Door over the filler of a robot's liquid tank, opened by hand for every fill and locked on hire.

- Opening: 196 wide, 138 high, corners 8, in a flat 3 mm plastic wall. Positions are from its centre, seen from behind the robot's wall looking out: x to the lock side, y up.
- The filler cap behind it, 78 across, leans outward and reaches 24.2 mm beyond the wall's outer face, 2 mm below centre.
- Two bought hinges at x -97.5, y ±40; each moving leaf has two M3 holes 11.3 from the pin, at ±12.
- A cam lock at x 70: barrel 16 with flats 13.5 apart.
- The door closes flush with the wall against a stop behind the lock edge.
- Splashes of disinfectant; rough handling.
- 500 a year.

The filler cap stands out past the wall, so a flat door can't shut. I give the door a bulge of 104 x 106 mm, 32 mm proud and set 8 mm below centre. With a 3 mm wall, its inside clears the cap by about 4.8 mm.

That shape suits vacuum forming: 3.5 mm ABS sheet, about 3 mm after forming, over a simple plug. The bulge's sides lean 8° and its corners are rounded to 24 mm, so it releases and the sheet doesn't thin sharply there. It also stiffens the middle of the door.

The flat border carries the hardware. It is routed to 194 x 136 mm, a 1 mm gap all round. The lock's hole is 16.2 mm with flats 13.7 mm apart, so the barrel can't turn with the key. Four 3.4 mm holes for the hinge leaves are drilled in a jig, which keeps both hinge pins in line.

The part in CadQuery (millimetres):

```python
"""Hatch, drawn from the centre of its opening: x toward the lock, y down (the brief's y is up), z outward from the wall's inner face."""

import math
import cadquery as cq

WALL = 3  # all covers
HATCH, HATCH_GAP = (196, 138), 1
BULGE, BULGE_R, BULGE_DROP, BULGE_DRAFT = (104, 106, 32), 24, 8, 8  # the hatch bulges over the filler cap
HINGE_HOLES = (11.3, 12)
HINGE_DZ = 40
LATCH_X = 70
LATCH_D = 16
LATCH_FLATS = 13.5
CLEAR = {3: 3.4, 4: 4.5, 5: 5.5, 6: 6.6, 8: 9}  # clearance holes, ISO 273 medium
SIDES = (-1, 1)


def tan(degrees):
    return math.tan(math.radians(degrees))


def oblong(size, radius, height, inset=0):
    """A plate with rounded corners, standing on z = 0."""
    return (
        cq.Workplane("XY")
        .box(size[0] - 2 * inset, size[1] - 2 * inset, height, centered=(True, True, False))
        .edges("|Z")
        .fillet(radius - inset)
    )


def section(rows):
    """A closed outline through rows of (x, y) or (x, y, corner radius)."""
    corners = [row[:2] for row in rows]
    sketch = cq.Sketch().polygon(corners + corners[:1])
    for x, y, radius in (row for row in rows if len(row) > 2):
        sketch = sketch.reset().vertices(cq.selectors.NearestToPointSelector((x, y, 0))).fillet(radius)
    return sketch.reset()


HINGE_X = HATCH_GAP / 2 - HATCH[0] / 2
HATCH_SCREWS = [(HINGE_X + HINGE_HOLES[0], a * HINGE_DZ + b * HINGE_HOLES[1]) for a in SIDES for b in SIDES]

# the bulge's wall as (inset, height): up the outside, back down the inside
FOOT, RIM = -5, 20
LEAN = BULGE[2] * tan(BULGE_DRAFT)
TOP = WALL + BULGE[2]
MITRE = WALL * tan(45 - BULGE_DRAFT / 2)
BULGE_ROWS = [
    (FOOT, WALL),
    (0, WALL, WALL),
    (LEAN, TOP, 10),
    (RIM, TOP),
    (RIM, TOP - WALL),
    (LEAN + MITRE, TOP - WALL, 10 - WALL),
    (MITRE, 0, 2 * WALL),
    (FOOT, 0),
]

# the bulge's plan
x, y = BULGE[0] / 2, BULGE[1] / 2
xs, ys = x - BULGE_R, y - BULGE_R
bulge_plan = (
    cq.Workplane("XY")
    .moveTo(-x, ys)
    .lineTo(-x, -ys)
    .tangentArcPoint((-xs, -y), relative=False)
    .lineTo(xs, -y)
    .tangentArcPoint((x, -ys), relative=False)
    .lineTo(x, ys)
    .tangentArcPoint((xs, y), relative=False)
    .lineTo(-xs, y)
    .tangentArcPoint((-x, ys), relative=False)
    .close()
)

# a formed tub, upside down: its wall runs round the plan and closes flat inside the rim
tub = (
    cq.Workplane("XZ", origin=(-x, ys, 0))
    .placeSketch(section(BULGE_ROWS))
    .sweep(bulge_plan, isFrenet=True)
    .union(oblong(BULGE, BULGE_R, WALL, RIM).translate((0, 0, TOP - WALL)))
)

lock_hole = (
    cq.Workplane("XY")
    .circle(LATCH_D / 2 + 0.1)
    .extrude(WALL)
    .intersect(cq.Workplane("XY").rect(2 * LATCH_D, LATCH_FLATS + 0.2).extrude(WALL))
    .translate((LATCH_X, 0, 0))
)

screw_holes = cq.Workplane("XY").pushPoints(HATCH_SCREWS).circle(CLEAR[3] / 2).extrude(WALL)

hatch = (
    oblong(HATCH, 8, WALL, HATCH_GAP)
    .cut(oblong(BULGE, BULGE_R, WALL, FOOT).translate((0, BULGE_DROP, 0)))
    .cut(lock_hole)
    .cut(screw_holes)
    .union(tub.translate((0, BULGE_DROP, 0)))
)

result = hatch
```
